At the back of a hand-held thermal shock head, fourteen crimp splices join the head's leads to those in the hose. Design the cover over them, which also carries the end of the hose's sleeve. For repairs it must slide back along the hose.

Datum is the rear face of the head's carrier. It has four M3 threads, 26.2 mm from the axis and 90° apart. The splices sit about 16 mm from the axis, around 14 mm behind that face. The hose's insulation is 18 mm across up to 36 mm behind the face and 38 mm beyond. The sleeve, with 41 mm bore and 44 mm outside, starts at 36 mm; its clip is 7 mm wide and begins 2 mm further on.

The head's shell slides 5 mm along the axis round the carrier, in a recess 60 mm wide, and must not rub. The hose hangs on this part with up to 14 N. Indoor use; 120 instruments a year, one each.

The cover has to be roomy over the splices yet close round the insulation, so its bore is stepped. It is 43 mm for the first 32 mm, which leaves (43 - 18) / 2 = 12.5 mm round the thin insulation for crimps and leads. A cone then narrows it to 38.4 mm, which slides back over the 38 mm insulation.

Every step is concentric, so I turn it from 6061 aluminium, drill four holes and anodise it.

- **Flange:** 59 mm across and 5 mm thick. It stays 0.5 mm clear of the sliding shell on each side, and the M3 heads, 5.5 mm wide, still sit fully on it.
- **Body:** 46 mm outside, so the wall is 1.5 mm and the sleeve has a shoulder to stop against.
- **Sleeve seat:** 41 mm across and 12 mm long, followed by a 4 mm barb rising to 41.8 mm. The clip grips in front of the barb, which keeps the hanging sleeve from creeping off.

The part in CadQuery (millimetres):

```python
"""Cuff."""

import cadquery as cq

CLEAR = {3: 3.4, 4: 4.5, 5: 5.5, 6: 6.6}
CUFF_D, CUFF_BORE, CUFF_L, CUFF_FLANGE, CUFF_T, CUFF_STEP = 46, 43, 36, 59, 5, 4
CUFF_SCREWS = [(26.2 * i, 26.2 * j) for i, j in ((1, 0), (0, 1), (-1, 0), (0, -1))]
LAGGING_D = 38
SLEEVE_BORE = 41
SPIGOT_BORE = LAGGING_D + 0.4
SPIGOT_L = 16
BARB_D = 41.8
BARB_L = 4


def turned(*profile):
    return (
        cq.Workplane("XZ")
        .polyline([(d / 2, z) for d, z in profile])
        .close()
        .revolve(360, (0, 0), (0, 1))
    )


def spigot(z):
    """The barbed end that the hose's sleeve is clipped on."""
    barb = z + SPIGOT_L - BARB_L
    return (SLEEVE_BORE, z), (SLEEVE_BORE, barb), (BARB_D, barb), (SLEEVE_BORE - 0.6, z + SPIGOT_L), (SPIGOT_BORE, z + SPIGOT_L)


cuff = turned(
    (CUFF_BORE, 0),
    (CUFF_FLANGE, 0),
    (CUFF_FLANGE, CUFF_T),
    (CUFF_D, CUFF_T),
    (CUFF_D, CUFF_L),
    *spigot(CUFF_L),
    (SPIGOT_BORE, CUFF_L),
    (CUFF_BORE, CUFF_L - CUFF_STEP),
)
screws = cq.Workplane("XY").pushPoints(CUFF_SCREWS).circle(CLEAR[3] / 2).extrude(CUFF_T, both=True)

result = cuff.cut(screws)
```
